A hand-cranked wooden figure stands on a box, and we need the board at the bottom of that box, 3,000 a year. Two upright walls, each 8 mm thick and 75 mm deep, stand on it with their middles 49 mm to either side of its centre. Each wall is located by two 3 mm pegs, 12 mm long, placed 25 mm in front of and behind the centre line; the walls take 7.5 mm of each peg. A moving bar comes down to 12 mm above the table. The whole product weighs about 235 g, sits on classroom shelves and in damp cupboards, and must not rock or topple when a finger turns the crank.

The walls' outer faces lie 53 mm from the centre, so the board is 106 × 75 mm and finishes flush with them. That also gives the figure the full depth of the walls to stand on. The underside is plain and flat.

It is pine, sawn from planed board with the grain along the 106 mm, so that damp hardly changes the distance between the walls. At 8 mm thick it stays 4 mm below the moving bar.

Each peg is 12 mm long with 7.5 in the wall, which leaves 4.5 for the floor. The four holes are drilled 4.5 deep from above, keeping 3.5 mm of wood beneath. They are 3.1 mm across for glue, with a 0.3 mm lead-in so that pegs start easily. One jig drills all four. Tumbling rounds the edges to 0.5 mm.

The model, in build123d:

```python
"""Floor."""

from build123d import *

BOARD = 8
PIN_GLUE = 3.1
EDGE = 0.5  # tumbled edges
LEAD = 0.3  # lead-in on pins and holes
PEG_IN_BOARD = 4.5
BOX_W = 106
BOX_D = 75
WALL_X = (BOX_W - BOARD) / 2
WALL_PEG_Y = 25
Z = Vector(0, 0, 1)
STANDING = (Align.CENTER, Align.CENTER, Align.MIN)


def socket(points, way, d=PIN_GLUE, depth=None):
    """Holes with a lead-in, drilled one way from points on a flat face; through, if they have no depth."""
    with Locations(*[Plane(p, z_dir=-way) for p in points]):
        CounterSinkHole(d / 2, d / 2 + LEAD, depth, counter_sink_angle=90)


def pegs_at(x, y, z, middle=0):
    return [(sx * x, middle + sy * y, z) for sx in (-1, 1) for sy in (-1, 1)]


with BuildPart() as floor:
    Box(BOX_W, BOX_D, BOARD, align=STANDING)
    fillet(floor.edges(), EDGE)
    socket(pegs_at(WALL_X, WALL_PEG_Y, BOARD), -Z, depth=PEG_IN_BOARD)

result = floor.part
```
